The drive of a small tracked vehicle hangs on a steel plate that stands off from its mounting plate. Three identical spacers weld the two plates together round the drive.

- Distance between the plates' faces: 146 mm.
- Spacer axes lie 119 mm from the drive's axis. The drive is 206 mm across and passes a 209 mm hole in the mounting plate; the outer plate's rim has a radius of 132 mm.
- Each spacer's end covers a 9 mm vent hole in the mounting plate.
- Push or pull up to 3.2 kN on each, from belt tension. A heavy arm beside them takes the drive's torque.
- Squareness of the plates depends on equal lengths.
- Wet and muddy, coated with the weldment.
- 600 a year.

Tube suits this better than solid bar, because it weighs less than half as much and is still strong enough. The vent opens into its bore, so that welding gas can escape. I saw it from 20 x 2.5 mm S355 tube, with plain square ends and no machining. All pieces are cut to one stop at 146 mm, which keeps the two plates parallel.

The diameter follows from the room. With its axis at 119 mm, a 20 mm tube ends 4.5 mm from the mounting plate's hole and 3 mm inside the outer plate's rim. That is just enough for a fillet weld, and a thicker tube would take it away. The 15 mm bore surrounds the 9 mm vent completely.

Strength isn't critical. The wall's section is 137 mm², so 3.2 kN gives 23 MPa, and a strut this short is far from buckling.

The part in FreeCAD (millimetres):

```python
"""Carrier strut."""

import FreeCAD as App
import Part
from FreeCAD import Vector

MOUNT_T = 8
CARRIER_T = 10
U_SIDE, SIDE_T = 211, 6
U_MOUNT = U_SIDE + SIDE_T
U_ARM = U_MOUNT + MOUNT_T
STRUT_D = 20
STRUT_WALL = 2.5
U_CENTRE = 381
STRUT_L = U_CENTRE - CARRIER_T - U_ARM


def tube(bore, outside, length):
    outer = Part.makeCylinder(outside / 2, length)
    inner = Part.makeCylinder(bore / 2, length)
    return outer.cut(inner)


strut = tube(STRUT_D - 2 * STRUT_WALL, STRUT_D, STRUT_L)

result = strut
Part.show(result)
```
